- Holds the front caster wheel of a household cleaning robot and swivels endlessly with it.
- Datum: the swivel axis, with heights from the ground, in millimetres.
- Wheel: 19 diameter, 14 wide, its axle 6 behind the swivel axis at height 9.5.
- Axle: a steel pin of 3 diameter and 20 long, which must stay put while the wheel turns on it.
- Swivel: a fixed steel stem of 4 diameter. Its 6.4 head has its upper face at 20.4, and the robot's bearing face above is at 26.6.
- Above height 23 there is only a round bore of 8.8; below it, a round well of 36.
- Load: up to 31 N upward at the wheel, when the robot tips onto its nose.
- Grit, hair and damp. No lubrication after assembly.
- Yearly need: 200,000.

With no later lubrication, the fork has to run dry on a steel stem and survive knocks. PA6 does both, and one moulding replaces a bent fork with a bush.

The neck is 8.4 mm across and runs in the 8.8 bore. The fork is 6 mm high on the swivel axis, which leaves 0.2 mm of end play between head and bearing face. Its 4.25 mm hole guides the stem over that full height. The 31 N goes into the robot through the neck's end: on about 41 mm² that is 0.8 MPa on average.

A 2 mm plate joins two cheeks, each about 2.5 mm thick at the axle and roughly 0.5 mm clear of the wheel. They taper for draft and end 6 mm above the ground. The plate's corners stay within 15 mm of the axis, inside the well.

One slide forms both axle holes in line. They are 2.92 mm, so they grip the 3 mm pin.

The part in CadQuery (millimetres):

```python
"""Caster fork."""

import math

import cadquery as cq

WALL = 2
DRAFT = 0.7
PIN_DRAFT = 0.55
GRIP = 0.08
CASTER_R = 9.5
CASTER_W = 14
TRAIL = 6
STEM_D = 4
FORK_UNDER = 20.6
FORK_TOP = 26.6
AXLE_D = 3

# cheek outline in (y, z), with its lower corners rounded
cheek = (
    cq.Workplane("YZ")
    .workplane(offset=6)
    .polyline([
        (-TRAIL - 3.4, CASTER_R - 3.4),
        (-TRAIL + 3.4, CASTER_R - 3.4),
        (6, FORK_UNDER + 1),
        (-TRAIL - 4.5, FORK_UNDER + 1),
    ])
    .close()
    .extrude(6)
    .edges("|X")
    .edges("<Z")
    .fillet(2.5)
)

# cheek thickness in (x, z), narrowing downwards from the plate
narrowing = FORK_UNDER * math.tan(math.radians(PIN_DRAFT))
flanks = (
    cq.Workplane("XZ", origin=(0, 20, 0))
    .polyline([
        (CASTER_W / 2 + 0.45, FORK_UNDER),
        (10.2, FORK_UNDER),
        (10.2 - narrowing, 0),
        (CASTER_W / 2 + 0.45 + narrowing, 0),
    ])
    .close()
    .extrude(40)
)
cheek = cheek.intersect(flanks)

boss = (
    cq.Workplane("XY", origin=(0, 0, FORK_UNDER + WALL))
    .circle(8.4 / 2)
    .extrude(FORK_TOP - FORK_UNDER - WALL, taper=DRAFT)
)
# cored hole that opens at the underside
stem_hole = (
    cq.Workplane("XY", origin=(0, 0, FORK_UNDER))
    .circle((STEM_D + 0.25) / 2)
    .extrude(FORK_TOP - FORK_UNDER, taper=PIN_DRAFT)
)
axle_hole = (
    cq.Workplane("YZ", origin=(-11, 0, 0))
    .center(-TRAIL, CASTER_R)
    .circle((AXLE_D - GRIP) / 2)
    .extrude(22)
)

fork = (
    cq.Workplane("XY", origin=(0, (6.5 - TRAIL - 5) / 2, FORK_UNDER))
    .rect(2 * 10.3, 6.5 + TRAIL + 5)
    .extrude(WALL)
    .edges("|Z")
    .fillet(1)
    .union(cheek)
    .union(cheek.mirror("YZ"))
    .union(boss)
    .cut(stem_hole)
    .cut(axle_hole)
)

result = fork
```
